- Holds two ball bearings (22 outside, 6 wide each) that carry a robot's drive wheel, outside a steel wall.
- Datum: the wall's outer face, on the axle's line.
- Bearings lie from 9.5 to 21.5. A centring ring, 21.98 across, fills the bore from 0 to 9.5.
- The wall has two M3 threads, 17 to either side and 7 below the axle.
- The nearest heads of the motor's screws, 5.6 across, stand on the wall 15.5 to either side and 7 above the axle.
- The wheel's bush, 13 across, turns from 21.5 outward; the hub begins at 24.5.
- Worst load: 60 N upward at 28.5, the whole robot on one wheel.
- Hair and carpet fluff must stay out of the bearings.
- Cost matters: 6,000 a year.

At 6,000 a year a moulding beats a turned housing, and glass-filled nylon is stiff enough. A moulded bore isn't round enough for bearings, so it is cored small and bored to 22 H7.

The motor's screw heads come within 14.2 of the axle, so the tube is 27.8 across at its foot, which clears them by 0.3 and leaves a wall of 2.9. It narrows by 1° for release. The load of 60 N at 28.5 makes 1.7 N m, little over 1 MPa in that section.

Two ears, 3 thick, reach the threads below the axle. As the wheel pushes up, the housing pivots on its top edge, 21 above the screws, so each holds about 41 N.

The far end closes to a lip, 2 thick, with a hole of 15. It stops the outer bearing and leaves a gap of 1 round the turning bush. That holds back tufts of fluff but not hair, which is under 0.1 thick, so the wheel drive's designer is asked for bearings with a rubber seal on both sides (6900-2RS). The seals keep the hair out, at the price of a little drag, and at 10 x 22 x 6 these bearings fit the same bore as open ones. Until that designer agrees to them, the need for clean bearings is missed: the housing alone lets hair in. At 23.5 long the housing stays 1 clear of the hub.

The part in FreeCAD (millimetres):

```python
"""Bearing housing. The origin is on the axle's line at the wall's outer face; z runs outward along the axle, and x points down."""

import math
import FreeCAD as App
import Part
from FreeCAD import Vector

DRAFT = 1
BEARING_D = 22
BEARING_W = 6  # 6900, open or sealed; only the sealed 6900-2RS stops the hair that passes the lip
PILOT_L = 9.5
HOUSING_SCREWS = [(17, -7), (-17, -7)]
HOUSING_T = 3
HOUSING_LIP = 2
HOUSING_L = PILOT_L + 2 * BEARING_W + HOUSING_LIP


def slot(start, end, width, z):
    """A slot's outline at height z, with its round ends centred on start and end."""
    a, b = Vector(*start, z), Vector(*end, z)
    along = (b - a).normalize() * (width / 2)
    side = Vector(-along.y, along.x, 0)
    return Part.Wire([
        Part.LineSegment(a - side, b - side).toShape(),
        Part.Arc(b - side, b + along, b + side).toShape(),
        Part.LineSegment(b + side, a + side).toShape(),
        Part.Arc(a + side, a - along, a - side).toShape(),
    ])


def post(d, start, end, angle=DRAFT):
    """A round boss, pin or hole: diameter d at height start, narrowing toward end."""
    height = abs(end - start)
    tip = d / 2 - height * math.tan(math.radians(angle))
    return Part.makeCone(d / 2, tip, height, Vector(0, 0, start), Vector(0, 0, end - start))


def housing_screw_spots():
    return [(-z, y) for y, z in HOUSING_SCREWS]


r, floor = BEARING_D / 2, HOUSING_L - HOUSING_LIP
housing = post(2 * r + 5.8, 0, HOUSING_L)
for x, y in housing_screw_spots():
    inner, outer = (0.6 * x, 0.6 * y), (x, y)
    top_width = 9 - 2 * HOUSING_T * math.tan(math.radians(DRAFT))
    ear = Part.makeLoft([slot(inner, outer, 9, 0), slot(inner, outer, top_width, HOUSING_T)], True, True)
    housing = housing.fuse(ear)
housing = housing.removeSplitter()

housing = housing.cut(Part.makeCylinder(r, floor))
housing = housing.cut(Part.makeCone(r + 0.4, r, 0.4))
housing = housing.cut(Part.makeCylinder(7.5, HOUSING_L + 1))
for x, y in housing_screw_spots():
    housing = housing.cut(Part.makeCylinder(1.8, HOUSING_T + 2, Vector(x, y, -1)))

result = housing.removeSplitter()
Part.show(result)
```
